Between the steel frame of a fraction collector and its roof, a visible ring encloses the moving mechanism. Datum: the frame's top face, at its centre.

- Frame outline 326 x 466; roof outline 330 x 470 with 25 mm corners, its underside at z 31.
- Four M3 screws run from the roof into the frame at (±138, ±218). Moulded parts scatter by 1.1 over the 516 mm diagonal.
- The mechanism inside reaches x ±160 for y within ±200. For x within ±125 it reaches from y -227 to 230.
- Stacked equipment puts 280 N on the roof, which passes through this part.
- Solvent vapour and wiping.
- Appearance matters: no visible fastenings.
- 600 a year.

At this size a closed ring without seams asks for moulding, and PBT-GF30 stands vapour and keeps its shape.

The wall follows the roof's 330 x 470 outline and is 3 thick, which leaves about 1.7 beside the mechanism at the narrowest. Strength is no issue: the frame ends 2 inside the wall's outer face, so only 1 of the wall's 3 stands on it, and 280 N over those 1540 mm² is 0.18 N/mm². Inner and outer faces lean the same way by half a degree, so the wall stays even and the core draws out below.

Four hollow posts, 10 across at the top, guide the screws. Their bores taper from 5.2 at the frame to 4.4 at the roof. Even the narrow end gives an M3 screw 1.4 of room, more than the scatter of 1.1. A rib ties each post to the front or rear wall, 1.8 thick at the roof and 1.3 at the frame. That is 60% of the 3 wall at most, the usual limit behind a visible face; a rib of 2.5 would be 83%, and sink marks would show outside.

The part in CadQuery (millimetres):

```python
"""Band. The frame's top face is at z 254 here."""

from math import radians, tan
import cadquery as cq


def corners(x, y):
    return [(i * x, j * y) for i in (-1, 1) for j in (-1, 1)]


WALL, DRAFT, RIB, RIB_DRAFT, PIN_DRAFT = 3, 1, 2, 0.5, 0.7  # mouldings
WIDE = 330
DEEP = 470
CORNER_R = 25
BAND_Z = 254
ROOF_Z = 285
ROOF_HOLE = 4.5
BAND_BOSS = 10
ROOF_SCREWS = corners(138, 218)
TALL = ROOF_Z - BAND_Z


def bosses(d, spots, z0, z1, draft=0):
    """Round posts, d across at z0."""
    slim = d / 2 - abs(z1 - z0) * tan(radians(draft))
    post = cq.Solid.makeCone(
        d / 2, slim, abs(z1 - z0), cq.Vector(0, 0, z0), cq.Vector(0, 0, 1 if z1 > z0 else -1)
    )
    return cq.Workplane("XY").pushPoints(spots).eachpoint(lambda loc: post.moved(loc), True)


def outline(inset):
    """The collector's plan, set in from its outside."""
    plan = (
        cq.Sketch()
        .rect(WIDE - 2 * inset, DEEP - 2 * inset)
        .vertices()
        .fillet(CORNER_R - inset)
    )
    return (
        cq.Workplane("XY", origin=(0, 0, BAND_Z))
        .placeSketch(plan)
        .extrude(TALL, taper=RIB_DRAFT)
    )


band = outline(0).cut(outline(WALL))

reach = DEEP / 2 - WALL / 2 - ROOF_SCREWS[3][1]
thick = (RIB - 0.2) / 2  # 60% of the wall, against sink marks
thin = thick - TALL * tan(radians(RIB_DRAFT))
for x, y in ROOF_SCREWS:
    rib = (
        cq.Workplane("XZ", origin=(x, y, 0))
        .polyline([(-thin, BAND_Z), (thin, BAND_Z), (thick, ROOF_Z), (-thick, ROOF_Z)])
        .close()
        .extrude(-reach if y > 0 else reach)
    )
    band = band.union(rib)

band = band.union(bosses(BAND_BOSS, ROOF_SCREWS, ROOF_Z, BAND_Z, DRAFT))
band = band.cut(bosses(ROOF_HOLE + 0.7, ROOF_SCREWS, BAND_Z, ROOF_Z, PIN_DRAFT))

result = band
```
